The sheet to design makes up the 40 mm stator stack of a 450 W servo motor with twelve coils, one per tooth, and eight magnet poles. Field frequency reaches 200 Hz, and the magnets give about 0.85 T in the air gap.

All sizes are from the shaft axis. The rotor is 70.4 mm across and needs at least 0.5 mm of running gap. The aluminium frame is bored to 114.82 ± 0.018 and shrunk on; it needs at least 0.14 mm of interference to hold when hot. An M4 locking screw enters from the top, at 90°. Moulded insulators locate with 2.2 mm pegs on a 108 mm circle at 30°, 150° and 270°. Each slot takes two coil sides of 48 turns in 0.9 mm wire, laid by a nozzle 2.2 mm wide that wants 0.4 mm each side. The sheets must be joined into one stack before winding. Plan for 1.6 million a year.

At 1.6 million a year a progressive die is the clear choice. Sheet of 0.5 mm M400-50A keeps eddy loss low at 200 Hz, and 80 sheets make the stack.

The bore is 71.5 mm, for a 0.55 mm gap. Slot mouths are 3.0 mm: the nozzle plus its room. Teeth are 9 mm wide with parallel sides. A tooth collects flux over 18.7 mm of bore, so it runs at up to 0.85 × 18.7 / 9 = 1.8 T, about as much as this steel carries usefully. The slot floor is a single arc reaching 52 mm from the axis, which leaves a yoke of 5.5 mm.

The outside is 115 mm, +0/−0.02, to keep the interference. That is close for stamping, so the die is carbide and the first article must prove it. Three notches take weld seams and a fourth, at the top, the locking screw. Notches and peg holes all lie behind teeth, where the yoke has metal to spare.

CAD program (build123d, mm):

```python
"""Stator lamination."""

from math import cos, radians, sin, tan
from build123d import *

STATOR_D, STATOR_BORE = 115, 71.5
SHEET_T = 0.5
TEETH, TOOTH_W = 12, 9
SLOT_TOP, SLOT_FLOOR, SLOT_MOUTH, SLOT_CORNER = 37.5, 52, 3, 0.5
PEG_CIRCLE = 108
PEG_HOLE = 2.5
NOTCH_W, NOTCH_FLOOR = 5, 56


def turned(point, angle):
    """A point (x, y, and perhaps a corner radius) turned about the origin."""
    c, s = cos(radians(angle)), sin(radians(angle))
    return (point[0] * c - point[1] * s, point[0] * s + point[1] * c, *point[2:])


def around(points, count, start=0):
    return [turned(p, start + 360 * k / count) for k in range(count) for p in points]


def blend(before, corner, after):
    """Where the radius of a corner starts, its middle, and where it ends."""
    at = Vector(*corner[:2])
    if len(corner) < 3 or not corner[2]:
        return [at]
    u, v = (Vector(*before[:2]) - at).normalized(), (Vector(*after[:2]) - at).normalized()
    half = radians(u.get_angle(v)) / 2
    reach = corner[2] / tan(half)
    return [at + u * reach, at + (u + v).normalized() * corner[2] * (1 / sin(half) - 1), at + v * reach]


def outline(points, plane=Plane.XY):
    """A sketch from corners (x, y) or (x, y, radius)."""
    corners = [blend(points[k - 1], p, points[(k + 1) % len(points)]) for k, p in enumerate(points)]
    edges = []
    for corner, following in zip(corners, corners[1:] + corners[:1]):
        if len(corner) == 3:
            edges.append(Edge.make_three_point_arc(*corner))
        if (following[0] - corner[-1]).length > 1e-6:
            edges.append(Edge.make_line(corner[-1], following[0]))
    face = Face(Wire(edges))
    return plane * Sketch([face if face.normal_at().Z > 0 else -face])


PEGS = around([(PEG_CIRCLE / 2, 0)], 3, 30)
HALF_PITCH = 180 / TEETH


def flank(x, inset=0.0):
    """Half the width of a slot that lies along +x."""
    return x * tan(radians(HALF_PITCH)) - (TOOTH_W / 2 + inset) / cos(radians(HALF_PITCH))


SLOT_ROUND = flank(SLOT_FLOOR) / tan(radians(45 + HALF_PITCH / 2))  # the floor is one arc from flank to flank


def slot_outline():
    half = [(STATOR_BORE / 2 - 2, SLOT_MOUTH / 2, 0.3), (SLOT_TOP, SLOT_MOUTH / 2, 0.3), (SLOT_TOP, flank(SLOT_TOP), SLOT_CORNER), (SLOT_FLOOR, flank(SLOT_FLOOR), SLOT_ROUND)]
    return [(x, -y, r) for x, y, r in half] + half[::-1]


def notch_outline():
    """Three notches take the weld seams, and a fourth at the top the locking screw."""
    return [(NOTCH_FLOOR, -NOTCH_W / 2, 0.3), (STATOR_D / 2 + 1, -NOTCH_W / 2, 0.3), (STATOR_D / 2 + 1, NOTCH_W / 2, 0.3), (NOTCH_FLOOR, NOTCH_W / 2, 0.3)]


NOTCH_ANGLES = (0, 90, 120, 240)

with BuildPart() as sheet:
    with BuildSketch():
        Circle(STATOR_D / 2)
        Circle(STATOR_BORE / 2, mode=Mode.SUBTRACT)
        with PolarLocations(0, TEETH, HALF_PITCH):
            add(outline(slot_outline()), mode=Mode.SUBTRACT)
        with Locations(*(Rot(0, 0, a) for a in NOTCH_ANGLES)):
            add(outline(notch_outline()), mode=Mode.SUBTRACT)
        with Locations(*PEGS):
            Circle(PEG_HOLE / 2, mode=Mode.SUBTRACT)
    extrude(amount=SHEET_T)

result = sheet.part
```
